- One of two side plates on top of a post, which carry a tilting touch screen between 41 and 49° from level.
- Datum: the post's axis at its top; y forward, z up.
- The post is a 40 mm square tube with M5 threads in its flank at z = -22 and -65. A cap on it reaches z = 6.
- The screen's U-shaped bracket straddles both plates, 50 mm wide inside. It turns on an M5 screw at y 23, z -4.
- An M5 knob clamps it 76 mm from there, down a 45° slope.
- The bracket's web runs 18 mm above the line through those two points.
- The screen weighs about 3 kg, and a hand may push its edge with 100 N. 100 a year.

Post and bracket settle the thickness: (50 - 40) / 2 = 5 mm a side. That also gives the pivot and clamp threads six turns of M5, so no nuts are needed inside, where a driver couldn't reach them. Laser-cut S235 with two tapped holes does the job, powder-coated against the damp.

The outline follows the holes. Two Ø5.5 holes take the post's screws. The front edge slopes at 45°, parallel to the line from pivot to clamp and 10.6 mm above it. The bracket's web then clears it by 7.4 mm, and by about 2 mm at the end of the tilt. The top stops at 6 mm, flush with the post's cap, and so closes the cap's sides.

The plate is flat and drilled through, so the same piece serves left and right. Its corners are rounded by 3 to 8 mm, since hands come near them.

The model, in FreeCAD:

```python
"""Screen cheek. From the top of the post's axis; two of them carry the pivot and the clamp. Drawn flat: its x is the brief's y (forward), its y the brief's z (up)."""

import math
import FreeCAD as App
import Part
from FreeCAD import Vector

CLEAR = {2.5: 2.9, 3: 3.4, 4: 4.5, 5: 5.5, 6: 6.6, 8: 9, 10: 11}
TUBE = 40
HEAD_H = 80
HEAD_T = 5
HEAD_SCREWS = [(0, -22), (0, -65)]
SCREEN_TILT = 45
SCREEN_PIVOT = (23, -4)
SCREEN_CLAMP = 76


def outline(points, thickness):
    """A polygon plate; a third number rounds that corner."""
    corners = [Vector(p[0], p[1], 0) for p in points]
    plate = Part.Face(Part.makePolygon(corners + corners[:1])).extrude(Vector(0, 0, thickness))
    for p in points:
        if len(p) > 2:
            middle = Vector(p[0], p[1], thickness / 2)
            edge = min(plate.Edges, key=lambda e: e.CenterOfMass.distanceToPoint(middle))
            plate = plate.makeFillet(p[2], [edge])
    return plate


def holes(spots, d, depth):
    """Round holes, as cylinders to cut."""
    return [Part.makeCylinder(d / 2, depth, Vector(x, y, 0)) for x, y in spots]


def down_slope(run):
    return SCREEN_PIVOT[0] + run * math.cos(math.radians(SCREEN_TILT)), SCREEN_PIVOT[1] - run * math.sin(math.radians(SCREEN_TILT))


y, z = down_slope(SCREEN_CLAMP)
cheek = outline([(-TUBE / 2, -HEAD_H, 3), (y + 12, -HEAD_H, 6), (y + 12, z + 3, 8), (SCREEN_PIVOT[0] + 5, 6, 8), (-TUBE / 2, 6, 3)], HEAD_T)
cheek = cheek.cut(holes(HEAD_SCREWS, CLEAR[5], HEAD_T))
cheek = cheek.cut(holes([SCREEN_PIVOT, (y, z)], 5, HEAD_T))

result = cheek
Part.show(result)
```
